A 7.5 kg battery slides into a robot from the rear, under a fixed steel strap. It must not rattle when the robot crosses floor lips or rides in a van.

Requirements for the piece between strap and battery, two per robot, 300 a year:

- The gap between the battery's top and the strap is 3 mm.
- The strap is 24 mm wide and 2 mm thick. It spans 231 mm between its legs and bends easily at mid-span.
- The battery is 230 mm wide, and its upper edges are rounded to 3 mm.
- The piece stays on the strap when the battery is pulled out.
- It must not scratch the plastic case.

Something soft has to fill 3 mm with a steady squeeze and let the case slide past. Foam sheet 4 mm thick does that: fitted, it is compressed by a quarter.

I cut it as a 26 × 22 mm rectangle. The 22 mm side leaves 1 mm free at each edge of the 24 mm strap. The 26 mm length lets it sit close to a strap leg while staying on the flat of the battery, inside the 3 mm edge rounding. Near the legs the strap is stiff; a pad at mid-span would only bow it upward.

The corners are rounded to 2 mm, so that the sliding case has no sharp tip to peel. A flat piece is die cut in one stroke and bonds to the strap over its whole face.

The model, in CadQuery:

```python
"""Battery pad."""

import cadquery as cq

PAD_T = 3
PAD_FREE = 4

# squeezed by a quarter, next to the strap's legs
result = (
    cq.Workplane("XY")
    .workplane(offset=PAD_T - PAD_FREE)
    .rect(26, 22)
    .extrude(PAD_FREE)
    .edges("|Z")
    .fillet(2)
)
```
